This is the inner body of a microscope objective. It screws into the nosepiece and holds the lens cells on axis. Positions are in mm from the seating shoulder, positive towards the specimen.

- Nosepiece: RMS thread, 0.800 inch x 36, made 20.24 across; at most 5 long.
- Lens cells: 15.992 across (turned to 0.005 to 0.01 under the gauged bore), stacked from 1.0 to 21.4, loaded from the rear and stopped at 21.4. A 13.4 nose continues forward.
- Retaining ring: M17 x 0.5 thread from -4.0 to -1.2, then a 15.5 nose up to the cells.
- Outer sleeve: rear face at 0.9; bore 22 to 3.5; M21 x 0.5 thread to 9.0; then 20.5 clear to 23.0.
- Loads: 50 N from the sleeve towards the shoulder; 0.5 N m by hand.
- The shoulder is skimmed to set the focus, and may end up to 0.3 either side of its drawn place.
- 50,000 a year, 5 to 40 °C.

The lenses can only be as true to the microscope as the bore is to the mounting thread. I turn the barrel from C360 brass, cutting thread and bore in one chucking.

The 16 mm bore gives the cells 0.008 mm of play and ends at a 1.3 mm thick ledge. The ledge's 13.8 mm opening clears the cell nose by 0.2 mm a side. The flange is 0.9 mm thick, so 0.6 mm remains after the deepest recut, and it passes the 50 N straight to the nosepiece. The program draws the shoulder at its middle setting, with no metal for a setting further back. It must first be turned at -0.3, which makes the flange 1.2 mm thick, and then skimmed by 0 to 0.6 mm once the focus is measured.

A 21.96 mm register between flange and thread centres the sleeve. Beyond the thread the tube drops to 18.5 mm, 1 mm clear of the sleeve all round.

Each thread has a 1.1 mm relief for the tool, but with the shoulder first turned at -0.3 the mounting thread is cut with 0.8 mm, still more than its 0.706 mm pitch. Two reliefs overlap near the shoulder and leave a wall of 1.0 mm. At 0.5 N m the thread pulls about 500 / (0.2 x 20.3) = 123 N, or roughly 2 MPa there.

CAD program (FreeCAD, mm):

```python
"""Barrel."""

import FreeCAD as App
import Part
from FreeCAD import Vector

EDGE = 0.2  # broken edges
FINE_PITCH = 0.5  # threads of sleeve and retaining ring
RELIEF_L, RELIEF_OVER = 1.1, 0.2  # thread reliefs; an inside one is so much wider than its thread
RMS_D = 20.24
RMS_L = 4.5
PILOT_D, PILOT_L = 19.2, 0.6  # the relief at the shoulder has this diameter too
FLANGE_D, FLANGE_T = 24.2, 0.9
REGISTER_D, REGISTER_PLAY, REGISTER_END = 22, 0.04, 3  # centres the sleeve
SLEEVE_THREAD_D, SLEEVE_THREAD_END, NECK_D = 21, 8.5, 20.2  # M21 x 0.5
TUBE_D, TUBE_END = 18.5, 22.7
BORE_D, BORE_END, LEDGE_D = 16, 21.4, 13.8  # the stack stands on this ledge
RING_THREAD_D, RING_THREAD_END = 17, -0.5  # M17 x 0.5
RMS_START, BORE_START = PILOT_L - RMS_L, RING_THREAD_END + RELIEF_L
BARREL_REAR = [(PILOT_D - 2 * EDGE, -RMS_L), (PILOT_D, EDGE - RMS_L), (PILOT_D, RMS_START),
               (RMS_D, RMS_START + (RMS_D - PILOT_D) / 2), (RMS_D, 0), (FLANGE_D - 2 * EDGE, 0), (FLANGE_D, EDGE)]
BARREL_FRONT = [(FLANGE_D, FLANGE_T), (REGISTER_D - REGISTER_PLAY, FLANGE_T), (REGISTER_D - REGISTER_PLAY, REGISTER_END),
                (SLEEVE_THREAD_D, REGISTER_END), (SLEEVE_THREAD_D, SLEEVE_THREAD_END - 2 * EDGE), (NECK_D, SLEEVE_THREAD_END),
                (TUBE_D, SLEEVE_THREAD_END), (TUBE_D, TUBE_END - EDGE), (TUBE_D - 2 * EDGE, TUBE_END)]
BARREL_BORE = [(RING_THREAD_D, -RMS_L), (RING_THREAD_D, BORE_START), (RING_THREAD_D - FINE_PITCH, BORE_START),
               (BORE_D, BORE_START + EDGE), (BORE_D, BORE_END), (LEDGE_D, BORE_END), (LEDGE_D, TUBE_END)]


def section(profile):
    """The face within a closed profile of diameters and heights."""
    points = [Vector(d / 2, 0, z) for d, z in profile]
    return Part.Face(Part.makePolygon(points + points[:1]))


def half_section(profile):
    """The face between a profile and the axis."""
    return section([(0, profile[0][1]), *profile, (0, profile[-1][1])])


def groove_section(d0, d1, z, width):
    """The section of a groove between two diameters, from z on."""
    return section([(d0, z), (d1, z), (d1, z + width), (d0, z + width)])


def turned(face):
    """The solid of a section turned about the z axis."""
    return face.revolve(Vector(0, 0, 0), Vector(0, 0, 1), 360)


barrel = turned(half_section(BARREL_REAR + BARREL_FRONT))
barrel = barrel.cut(turned(half_section(BARREL_BORE)))
# Reliefs of the three threads
barrel = barrel.cut(turned(groove_section(PILOT_D, FLANGE_D, -RELIEF_L, RELIEF_L)))
barrel = barrel.cut(turned(groove_section(NECK_D, FLANGE_D, REGISTER_END, RELIEF_L)))
barrel = barrel.cut(turned(groove_section(BORE_D, RING_THREAD_D + RELIEF_OVER, RING_THREAD_END, RELIEF_L)))

result = barrel.removeSplitter()
Part.show(result)
```
